Riders see a spur from its outward side, and this part gives the dark steel heel band there a bright face with a star pattern.

The seat, measured from the centre of the back and the band's lower edge:
- The outer face curves at 43.5 mm radius for 87°, then runs straight for 48 mm.
- The band is 26 mm high, with edges rounded 0.5 mm.
- A shank and its blends take up the first 7.1 mm from the centre.
- Hinge knuckles bulge out of the face from 24.9 mm up.

The part must lie close everywhere, with no rim that can catch on tack. A steel button knocks against it when the spur is off the boot. It sees rain and sweat, and must stay bright while the steel beside it is chemically darkened. We need 3,000 a year, half of them mirrored.

Cutting the stars out and letting the dark band show through gives the contrast with a single piece. Nickel silver stays bright through the darkening bath. I use 0.61 mm sheet, laser cut flat and then rolled to 43.55 mm inside radius, which leaves 0.05 mm for solder over the whole back. Rolling the same blank the other way makes the mirrored part.

The strip is 24 mm high and starts 0.5 mm up, where the band's rounding ends, so its top at 24.5 mm passes under the knuckles. It begins 14° round the heel, about 3.5 mm clear of the shank's blend, and stops 0.5 mm short of the arm's end.

Six stars, 14 mm wide at 16.6 mm pitch, leave 2.5 mm between neighbouring points. Each points down into a 0.6 mm slit, where the beam enters and leaves from the lower edge.

The model, in OpenSCAD:

```openscad
/*
Band overlay. A curved strip; the dark band shows through its row of stars.

The origin is at the centre of the back, level with the band's lower edge, but on the
band's boot side, 3.5 mm inside its outer face; z points up.
*/

$fn = 96;

HEEL_R = 40;
ARM = 48;
SPLAY = 3;  // each arm opens by this angle
BAND_T = 3.5;
EDGE_R = 0.5;
OVERLAY_T = 0.61;  // stock sheet
SOLDER = 0.05;
STRIP_Z = EDGE_R;
STRIP_H = 24;
STRIP_ARM = ARM - EDGE_R;  // short of the arm's rounded end, so that solder backs all of it
STRIP_FROM = 14;  // angle round the heel
STARS = 6;
STAR_R = 7.4;
STAR_Z = 12.4;
STAR_FIRST = 9.2;  // from the strip's end
STAR_PITCH = 16.6;
STAR_WAIST = 0.41;
SLIT_W = 0.6;
STRIP_R = HEEL_R + BAND_T + SOLDER;
MIDDLE_R = STRIP_R + OVERLAY_T / 2;
eps = 0.01;

function polar(radius, angle) = radius * [cos(angle), sin(angle)];

function heel_point(radius, angle) = [HEEL_R, 0] + polar(radius, angle);

// Round the heel from the start angle, and on along the near arm.
function heel_line(radius, start = 0, arm = ARM) =
    let (first = 180 + start, last = 270 - SPLAY)
    concat(
        [for (k = [0:$fn]) heel_point(radius, first + (last - first) * k / $fn)],
        [heel_point(radius, last) + polar(arm, -SPLAY)]
    );

// A five-pointed star, with a slit that runs out of the point on +x.
module star(radius, slit_w) {
    polygon([for (k = [0:9]) polar(radius * (k % 2 == 1 ? STAR_WAIST : 1), 36 * k)]);
    translate([0, -slit_w / 2])
        square([3 * radius, slit_w]);
}

// On the middle of the sheet, at a distance from the strip's end:
// x points out of the strip, y along it to that end.
module on_strip(from_end) {
    round_heel = max(0, from_end - STRIP_ARM) / MIDDLE_R * 180 / PI;
    translate([HEEL_R, 0, 0])
        rotate(270 - SPLAY - round_heel)
            translate([MIDDLE_R, max(0, STRIP_ARM - from_end), 0])
                children();
}

// What the fillets take off the end of the strip, seen from its side.
module end_corners() {
    for (side = [0, 1])
        translate([-EDGE_R, STRIP_H / 2])
            mirror([0, side])
                translate([0, -STRIP_H / 2])
                    difference() {
                        translate([0, -eps])
                            square(EDGE_R + eps);
                        translate([0, EDGE_R])
                            circle(EDGE_R);
                    }
}

module strip() {
    outer = heel_line(STRIP_R + OVERLAY_T, STRIP_FROM, STRIP_ARM);
    inner = heel_line(STRIP_R, STRIP_FROM, STRIP_ARM);

    difference() {
        translate([0, 0, STRIP_Z])
            linear_extrude(STRIP_H)
                polygon(concat(outer, [for (k = [len(inner) - 1:-1:0]) inner[k]]));

        // the corners at the arm's end
        on_strip(0)
            translate([0, 0, STRIP_Z])
                rotate([90, 0, 90])
                    linear_extrude(2 * BAND_T, center = true)
                        end_corners();
    }
}

difference() {
    strip();

    for (k = [0:STARS - 1])
        on_strip(STAR_FIRST + k * STAR_PITCH)
            translate([0, 0, STAR_Z])
                rotate([0, 90, 0])
                    linear_extrude(2 * BAND_T, center = true)
                        star(STAR_R, SLIT_W);
}
```
